When the lever arm of a belt squat machine reaches the bottom of its travel, this part stops it.

Take the middle of the mounting plate's face as datum. The plate is 85 mm long, along the arm, and 46.5 mm wide. It has two tapped M10 holes at ±16 mm along its length. A round-ended steel insert, 62 x 30 x 3 mm with 11 mm holes, lies flush in the part's underside and takes the clamping. The button-head screws sit on it with 16 mm washers; the heads are 17.5 mm across and their tops stand 9.5 mm above the plate.

The arm is a tube 50.8 mm wide with 6 mm corner radii. Its underside, flat over 38.8 mm, arrives parallel to the plate and should stop about 25 mm above it. At rest it presses with 3.1 kN, and users will sometimes let it drop. Indoors, 5 to 40 °C; 1,000 a year.

The arm must land softly and never reach the screws, so this is a rubber block, compression moulded round its steel insert. The screws clamp the insert and not the rubber, which would creep and let them loosen.

The block is 25.4 mm high, so its top lies 15.9 mm above the screw heads. Two 19 mm bores run right through, so heads and washers sit on steel and a key reaches them from above.

The base is 83 x 44.5 mm, just inside the plate. The ends lean in by 20° and the long sides by 2°, so the block draws straight out of a simple mould. The top is about 64 x 43 mm, narrower than the arm, and its edges are rounded by 3 mm. That leaves a flat of about 60 x 37 mm, just within the arm's own. Less the bores it is about 1,500 mm², or 2.1 MPa under the resting load.

A full load dropped from high up would squeeze plain rubber down to the heads. From 100 mm it brings 3.1 kN x 0.116 m, or 360 J, and about 60 cm³ of rubber takes in only some 100 J on the way. So the insert's designer is asked for a steel ring round each hole, 19 mm inside, 25 mm outside and 8 mm high, which reaches 11 mm above the plate. The rings are welded on from outside only, which keeps their bores clear for the heads. Their top edges are rounded by 1 mm, so that they are slower to cut the rubber that lies over them. The block is drawn to fit round them, which leaves about 55 cm³ of rubber. Such a drop still ends hard, but over the rings, at least 1.5 mm clear of the heads; with rubber pinched there, less than 14.4 mm of squash remains.

CAD program (CadQuery, mm):

```python
"""Bumper."""

from math import radians, tan
import cadquery as cq

CLEAR = {6: 6.6, 8: 9, 10: 11, 12: 13}
BUMPER_L, BUMPER_W, BUMPER_H, BUMPER_PITCH, BUMPER_SLOPE, BUMPER_INSERT_W = 83, 44.5, 25.4, 32, 20, 30
BUMPER_INSERT_T, BUMPER_BORE = 3, 19  # ISO 7380 M10 heads lie 16 under the rubber's face
BUMPER_RING_D, BUMPER_RING_TOP, BUMPER_RING_R = 25, 11, 1  # the insert's rings stop the arm 1.5 above the heads


def make_bumper_insert():  # the screws clamp this, and not the rubber
    return (
        cq.Workplane("XY")
        .slot2D(BUMPER_PITCH + BUMPER_INSERT_W, BUMPER_INSERT_W)
        .pushPoints([(-BUMPER_PITCH / 2, 0), (BUMPER_PITCH / 2, 0)])
        .circle(CLEAR[10] / 2)
        .extrude(BUMPER_INSERT_T)
        .faces(">Z")
        .workplane()
        .pushPoints([(-BUMPER_PITCH / 2, 0), (BUMPER_PITCH / 2, 0)])
        .circle(BUMPER_RING_D / 2)
        .circle(BUMPER_BORE / 2)
        .extrude(BUMPER_RING_TOP - BUMPER_INSERT_T)
        .faces(">Z")
        .edges()
        .fillet(BUMPER_RING_R)
    )


sides = cq.Workplane("XY").rect(2 * BUMPER_L, BUMPER_W).extrude(BUMPER_H, taper=2)
bores = (
    cq.Workplane("XY")
    .pushPoints([(-BUMPER_PITCH / 2, 0), (BUMPER_PITCH / 2, 0)])
    .circle(BUMPER_BORE / 2)
    .extrude(BUMPER_H)
)

bumper = (
    cq.Workplane("YZ")
    .polyline([
        (0, 0),
        (BUMPER_L / 2, 0),
        (BUMPER_L / 2 - BUMPER_H * tan(radians(BUMPER_SLOPE)), BUMPER_H),
        (0, BUMPER_H),
    ])
    .close()
    .revolve(360, (0, 0, 0), (0, 1, 0))
    .intersect(sides)
    .edges("not <Z")
    .fillet(3)
    .cut(make_bumper_insert())
    .cut(bores)
)

result = bumper
```
